Needed: the unbalance for a shaker that makes a sculpture knock on a tree. It rides in a printed arm with its centre 21 mm from the shaft and turns up to 18 times a second. At 15 turns a second it should pull with about 5 N.

The arm has room for a body up to 24 mm across and 10 mm deep, measured along the shaft. Behind it is a plastic floor 2.5 mm thick, through which a countersunk M3 × 8 screw comes, on the body's own centre line. Adhesive holds the body as well, so it should slide into its pocket without scraping. It is in view of the public and gets damp. We build two a year.

At 15 turns a second, 5 N on a 21 mm radius asks for 5 / (0.021 × 94²) = 27 g. In steel that needs more length, and it would rust in the damp; brass is denser, keeps well and looks right in the open.

A plain disc is the quickest thing to turn from bar: 21 mm across and 9 mm thick, about 3,060 mm³ after the hole, or 26 g. It pulls with 4.8 N.

The screw comes 5.5 mm out of the floor. The thread is 6.3 mm deep in a 7.1 mm hole, so the screw clamps before it bottoms. The hole is blind, which leaves the visible face whole. Both rims have a 0.4 mm chamfer, so the disc enters its pocket without scraping off the adhesive.

The model, in build123d:

```python
"""Weight."""

from build123d import *

WEIGHT_D = 21
WEIGHT_T = 9
WEIGHT_EDGE = 0.4
WEIGHT_THREAD = 6.3
WEIGHT_DRILL = 7.1


def discs(plane, d, *centres):
    with BuildSketch(plane) as sketch:
        with Locations(*centres or [(0, 0)]):
            Circle(d / 2)
    return sketch.sketch


def half_section(*points):
    """A closed outline of (radius, z), to be revolved about Z."""
    with BuildSketch(Plane.XZ) as sketch:
        with BuildLine():
            Polyline(*points, close=True)
        make_face()
    return sketch.sketch


with BuildPart() as weight:
    extrude(discs(Plane.XY, WEIGHT_D), amount=WEIGHT_T)
    chamfer(weight.edges().filter_by(GeomType.CIRCLE), WEIGHT_EDGE)
    thread, floor = WEIGHT_T - WEIGHT_THREAD, WEIGHT_T - WEIGHT_DRILL
    revolve(half_section((0, WEIGHT_T), (1.5, WEIGHT_T), (1.5, thread), (1.25, thread), (1.25, floor), (0, floor - 0.75)), Axis.Z, mode=Mode.SUBTRACT)

result = weight.part
```
